An M5 terminal screw would cut and twist the strands of a copper wire if its tip touched them. This part goes between the two, inside a steel frame with a clear width of 8 mm and a height of 9 mm. The screw's tip has a flat shoulder 4.2 mm across and a soft spigot 2.4 mm thick, 1.4 mm long in all, whose end is flared to 3.2 mm to draw the part back when the screw opens. The screw turns; the part must not. It passes on about 2,500 N to wires of 6 to 35 mm², and 1.5 mm of thickness is reserved for it along the screw. A year's production takes 250,000, for indoor boards.

The frame can do the work of stopping rotation, so I make the plate 7.8 mm wide in its 8 mm opening. The 0.1 mm left on each side also keeps strands from escaping past it. It is 7.5 mm high, with corners rounded to 0.8 mm.

All 1.5 mm of the thickness is used. A 2.6 mm hole lets the spigot turn freely, and a 90° countersink, 3.6 mm wide, takes its flare, so that nothing stands out towards the wire.

The screw's shoulder bears on a ring between 2.6 and 4.2 mm: 2,500 N over 8.5 mm² is about 290 MPa, and it rubs there at every tightening. Soft steel would wear and dish, so I choose C45, hardened and tempered. The blank and the coined countersink come off one progressive die before hardening, and zinc plating follows.

The model, in CadQuery:

```python
"""Pressure plate."""

import cadquery as cq

SPIGOT_D = 2.4
WIRE_ROOM = 8
PRESS_W, PRESS_T, PRESS_TOP, PRESS_HOLE, PRESS_SINK = WIRE_ROOM - 0.2, 1.5, 3, SPIGOT_D + 0.2, 3.6
CAGE_H = 9

result = (
    cq.Workplane("XZ")
    .center(0, (PRESS_TOP - CAGE_H / 2) / 2)
    .rect(PRESS_W, CAGE_H / 2 + PRESS_TOP)
    .extrude(-PRESS_T)
    .edges("|Y")
    .fillet(0.8)
    .faces(">Y")
    .workplane(origin=(0, PRESS_T, 0))
    .pushPoints([(0, 0)])
    .cskHole(PRESS_HOLE, PRESS_SINK, 90)
)
```
